- First reduction wheel in the drive that rolls a robot's forearm.
- It sits on a shaft seat of 18.04 mm diameter, 18 mm long, against a shoulder. Distances below run back from that shoulder.
- A 6 mm wide key lies in the shaft from 2 to 16 mm.
- The motor's pinion: module 1, 16 teeth, profile shift +0.3, from 0 to 11 mm, 66 mm off the shaft.
- Neighbours on an axis 99 mm away: a gear of 159 mm diameter from 16 to 26 mm, with a 75 mm hub in front of it; another large gear begins 2 mm ahead of the shoulder.
- Torque 22 N m at peak, 406 rpm, frequent reversals, in oil.
- 2,000 wheels a year.

With a 16-tooth pinion at 66 mm, the wheel has 116 teeth, shifted by −0.3 to match. Its outside is 117.4 mm, which clears the neighbour's 75 mm hub by 2.8 mm.

The large gear behind sets the shape. The toothed rim is only 10 mm wide and lies against the shoulder side, 6 mm clear of that gear. The hub runs on to the full 18 mm of the seat but stays at 32 mm diameter, so it passes the gear with 3.5 mm to spare.

Tooth force is 22 N m / 58 mm = 380 N, light for a 10 mm face. Case-hardened 16MnCr5, turned and hobbed, gives the wear life. Hardening can swell the wheel by 0.1%, which is 0.058 mm on the radius, and put it 0.05 mm out of round. Together these take up 2 × tan 20° × 0.108 mm = 0.08 mm of backlash, and the drawn teeth leave only 0.04 mm in the mesh. So the teeth are hobbed 0.08 mm thinner than drawn, and the bore is ground to 18 mm after hardening.

Six 24 mm holes on a 74 mm circle take out about 0.2 kg that the motor would have to reverse each cycle. A key and a slight press fit hold the wheel without rocking.

The model, in CadQuery:

```python
"""J4 wheel. z runs along the shaft: the shoulder lies at z = 156, and the brief's distances run back from it, toward lower z."""

import math
import cadquery as cq

LEAD = 0.5  # lead-in chamfer
BACKLASH = 0.02
KEY = (6, 2.5)  # DIN 6885, shaft: width, height above the shaft

MODULE, TEETH, SHIFT = 1, 116, -0.3
TIP = MODULE * (TEETH + 2 + 2 * SHIFT)
HUB_START, START, END = 138, 146, 156
HUB_D, BORE = 32, 18


def polar(r, angle):
    return r * math.cos(math.radians(angle)), r * math.sin(math.radians(angle))


def half_tooth(r):
    """Half the angle, in degrees, of a 20 degree involute tooth at the radius r."""
    pressure, pitch_r = math.radians(20), MODULE * TEETH / 2
    there = math.acos(min(pitch_r * math.cos(pressure) / r, 1))
    thickness = MODULE * (math.pi / 2 + 2 * SHIFT * math.tan(pressure) - BACKLASH)
    return math.degrees(thickness / 2 / pitch_r + math.tan(pressure) - pressure - math.tan(there) + there)


def tooth_gaps():
    """What the hob takes out of a blank; one tooth points along x."""
    outer = TIP / 2 + 0.05
    root = TIP / 2 - 2.25 * MODULE
    middle = (root + outer) / 2

    def at(r, side, tooth):
        return polar(r, 360 * tooth / TEETH + side * half_tooth(r))

    sketch = cq.Workplane("XY").workplane(offset=START).circle(outer + 1).moveTo(*at(root, -1, 0))
    for k in range(TEETH):
        if k:
            sketch = sketch.lineTo(*at(root, -1, k))
        sketch = (
            sketch.threePointArc(at(middle, -1, k), at(outer, -1, k))
            .lineTo(*at(outer, 1, k))
            .threePointArc(at(middle, 1, k), at(root, 1, k))
        )
    return sketch.close().extrude(END - START)


# (radius, z) corners, each standing edge chamfered
profile = [
    (HUB_D / 2 - LEAD, HUB_START),
    (HUB_D / 2, HUB_START + LEAD),
    (HUB_D / 2, START),
    (TIP / 2 - LEAD, START),
    (TIP / 2, START + LEAD),
    (TIP / 2, END - LEAD),
    (TIP / 2 - LEAD, END),
    (BORE / 2 + LEAD, END),
    (BORE / 2, END - LEAD),
    (BORE / 2, HUB_START + LEAD),
    (BORE / 2 + LEAD, HUB_START),
]
blank = cq.Workplane("XZ").polyline(profile).close().revolve(360, (0, 0, 0), (0, 1, 0))

width, height = KEY
keyway = (
    cq.Workplane("XY", origin=(0, 0, HUB_START))
    .box(BORE / 2 + height + 0.3, width, END - HUB_START, centered=(False, True, False))
)

holes = (
    cq.Workplane("XY", origin=(0, 0, START))
    .polarArray(74 / 2, 30, 360, 6)
    .circle(24 / 2)
    .extrude(11)
)

result = blank.cut(tooth_gaps()).cut(keyway).cut(holes)
```
